A palletizing robot stands on this part, which spreads its loads into a concrete floor and is unbolted whenever the robot moves to another site. The robot's foot is 680 mm square, centred on the swing axis. Measured from that axis, its eight M20 bolts stand at (±300, ±220) and (±220, ±300) mm and reach 28 mm below the foot. Two 20 mm dowels stand at (±268, −268). A connector box with its sockets reaches 604 mm behind the axis and should not overhang. An emergency stop tips the robot with up to 25 kN m in any direction, and the swing drive twists it with 7 kN m. The floor space is 1,400 × 1,000 mm, indoors; 200 are needed a year.

The part needs area and thread depth, not shape, so I flame-cut it from S235 plate and then drill, tap and ream it in a jig.

It is 30 mm thick, which gives the M20 bolts their full 28 mm of thread, 1.4 diameters, without nuts underneath. The outline is 1,250 × 900 mm. I shift its centre 45 mm to the rear, so that the rear edge lies 670 mm from the axis, beyond the sockets. The corners are clipped by 85 mm.

Twelve 18 mm holes for floor anchors run near the edges, where their lever is longest. Sideways tipping is the worst case: about the long edge, 25 kN m puts some 6 kN on each of the furthest anchors, before the robot's weight helps. The two dowel holes are reamed, since they place the foot again after each move.

CAD program (build123d, mm):

```python
"""Floor plate."""

import math
from build123d import *

DOWN = (0, 0, -1)


def four(x, y):
    return [(x, y), (-x, y), (-x, -y), (x, -y)]


def on_level(points, z):
    return [(x, y, z) for x, y in points]


PLATE_SIZE, PLATE_X, PLATE_THICK, PLATE_CLIP = (1250, 900), 45, 30, 85
ANCHORS = [(x + PLATE_X, y) for spot in ((550, 95), (550, 285), (465, 375)) for x, y in four(*spot)]
ANCHOR_D = 18
FOOT_BOLTS = four(300, 220) + four(220, 300)
FOOT_DOWELS = [(268, -268), (-268, -268)]


def outline(nodes):
    """A face bounded by tangents from node to node, with arcs at the corners and round the circles."""
    spots, count = [Vector(n[0], n[1]) for n in nodes], len(nodes)
    radii = [n[2] if len(n) == 4 else 0 for n in nodes]
    runs = []
    for k in range(count):
        j = (k + 1) % count
        span = spots[j] - spots[k]
        way = span.normalized().rotate(Axis.Z, math.degrees(math.asin((radii[k] - radii[j]) / span.length)))
        out = Vector(way.Y, -way.X)
        runs.append((spots[k] + out * radii[k], spots[j] + out * radii[j], way))
    turns = []
    for k, node in enumerate(nodes):
        (_, start, before), (end, _, after) = runs[k - 1], runs[k]
        if len(node) == 2:
            turns.append([start])
        elif len(node) == 4:
            sweep = math.degrees(math.atan2(before.cross(after).Z, before.dot(after))) % 360
            turns.append([start, spots[k] + (start - spots[k]).rotate(Axis.Z, sweep / 2), end])
        else:
            half = math.radians(before.get_angle(after)) / 2
            back = node[2] * math.tan(half)
            turns.append([start - before * back, start + (after - before).normalized() * node[2] * (1 / math.cos(half) - 1), start + after * back])
    edges = []
    for k, turn in enumerate(turns):
        assert (turn[0] - turns[k - 1][-1]).dot(runs[k - 1][2]) > 0, f"no room for the radius at {nodes[k]}"
        edges.append(Edge.make_line(turns[k - 1][-1], turn[0]))
        if len(turn) == 3:
            edges.append(Edge.make_three_point_arc(*turn))
    return Face(Wire(edges))


def spun(nodes, plane=Plane.XY):
    """A half section (radius, height) turned about a plane's normal."""
    return plane * Solid.revolve(Plane.XZ * outline(nodes), 360, Axis.Z)


def cut(*solids):
    add(list(solids), mode=Mode.SUBTRACT)


def drill(spots, way, *steps, lead=0, point=False):
    """Stepped holes from each spot; a step is (diameter, depth from the spot). lead chamfers the mouth, point leaves the drill's cone."""
    section, top = [(0, 0)], 0
    for diameter, depth in steps:
        section += [(diameter / 2, top), (diameter / 2, depth)]
        top = depth
    if lead:
        section[1:2] = [(steps[0][0] / 2 + lead, 0), (steps[0][0] / 2, lead)]
    cut(*[spun([*section, (0, top + 0.3 * diameter * point)], Plane(spot, z_dir=way)) for spot in spots])


with BuildPart() as plate:
    with BuildSketch() as plan:
        with Locations((PLATE_X, 0)):
            Rectangle(*PLATE_SIZE)
        chamfer(plan.vertices(), PLATE_CLIP)
    extrude(amount=PLATE_THICK)
    drill(on_level(ANCHORS, PLATE_THICK), DOWN, (ANCHOR_D, PLATE_THICK))
    drill(on_level(FOOT_BOLTS + FOOT_DOWELS, PLATE_THICK), DOWN, (20, PLATE_THICK))

result = plate.part
```
